On a tracked farm machine the starter battery stands on an open steel deck. A bar across its top, drawn down by two rods, holds it against lifting. This part must keep its foot from sliding.
- Battery: 175 × 242 mm at the foot, 190 high, 15 kg, with lower edges bevelled by 2.5 mm.
- Rods: M8, 134 mm either side of the centre along the long direction. Each has a nut on the deck, 15 mm over its corners.
- The part is fixed to the flat deck for good.
- Shocks of about 3 g in any direction, or 440 N sideways.
- Rain, mud and some acid; water must not stand under the battery.
- The battery must lift straight out. 300 a year.

A shallow tray folded from 2 mm S235 does the job, welded to the deck and painted with it. At 300 a year a laser and a press brake need no tool of their own.

Inside it measures 176 × 243, half a millimetre clear of the battery on each side, so the foot cannot gather speed before it meets a wall. Outside it is 247 long, which leaves 3 mm to the nuts of the rods.

The walls are 22 high. That is enough to catch the foot, since the bar holds the top, and low enough to leave the case free to grip. The bends have an inside radius of 2, and the battery's bevelled edge clears it.

Each wall stops 20.5 mm short of the floor's corners. The blank then folds without corner welds, and water and acid can run out at four places.

Folding alone needs gaps of only 3.5 mm, but the battery's corners would fill most of them, so mud would block them and water would stand under the battery. With the walls cut back, 20.5 mm of the floor's edge lies open on both sides of each corner. The floor itself runs on into the corners and carries the whole foot. The short walls are still 131 long, and 440 N at the rim of one bends it to about 100 MPa, against a yield of 235.

The model, in build123d:

```python
"""Battery tray, drawn upside down: z = 0 at the rim of its walls, and the floor on top."""

import math
from build123d import *

BATTERY = (175, 242, 190)
TRAY_T = 2
TRAY_DEEP = 22
TRAY_DRAIN = 20.5  # floor edge left open at each end of a wall, wide enough that mud doesn't block it


def facing_up(edges):
    face = Face(Wire(edges))
    return face if face.normal_at().Z > 0 else -face


def outline(*corners):
    """A face through corners (x, y), or (x, y, radius) where they are rounded."""
    spots, runs = [Vector(c[0], c[1]) for c in corners], []
    for k, corner in enumerate(corners):
        here = spots[k]
        back, on = (spots[k - 1] - here).normalized(), (spots[(k + 1) % len(spots)] - here).normalized()
        if len(corner) > 2 and corner[2]:
            half = math.radians(back.get_angle(on)) / 2
            reach, rise = corner[2] / math.tan(half), corner[2] / math.sin(half) - corner[2]
            runs.append([here + back * reach, here + (back + on).normalized() * rise, here + on * reach])
        else:
            runs.append([here])
    edges = []
    for run, following in zip(runs, runs[1:] + runs[:1]):
        edges += [Edge.make_three_point_arc(*run)] if len(run) > 1 else []
        edges += [Edge.make_line(run[-1], following[0])] if (run[-1] - following[0]).length > 1e-6 else []
    return facing_up(edges)


def bent(corners, t, radius):
    """The section of a sheet that lies left of a line through corners; bends have that inside radius, or a corner's own."""
    spots = [Vector(c[0], c[1]) for c in corners]
    lefts = [Vector(a.Y - b.Y, b.X - a.X).normalized() for a, b in zip(spots, spots[1:])]
    near, far = [], []
    for k, (spot, corner) in enumerate(zip(spots, corners)):
        before, after = lefts[max(k - 1, 0)], lefts[min(k, len(lefts) - 1)]
        other = spot + (before + after) * (t / (1 + before.dot(after)))
        turn, inside = before.cross(after).Z, corner[2] if len(corner) > 2 else radius
        near.append((spot.X, spot.Y, (inside + t * (turn > 0)) * (abs(turn) > 1e-9)))
        far.append((other.X, other.Y, (inside + t * (turn < 0)) * (abs(turn) > 1e-9)))
    return outline(*near, *far[::-1])


length = BATTERY[0] + 2 * TRAY_T + 1
width = BATTERY[1] + 2 * TRAY_T + 1
deep = TRAY_DEEP
t = TRAY_T

walls = lambda half: bent([(half, 0), (half, deep), (-half, deep), (-half, 0)], t, t)
with BuildPart() as tray:
    extrude(Plane.XZ * walls(length / 2), amount=width / 2 - 2 * t - TRAY_DRAIN, both=True)
    extrude(Plane.YZ * walls(width / 2), amount=length / 2 - 2 * t - TRAY_DRAIN, both=True)
    with Locations((0, 0, deep - t / 2)):  # the flat floor, which runs on into the open corners
        Box(length - 4 * t, width - 4 * t, t)

result = tray.part
```
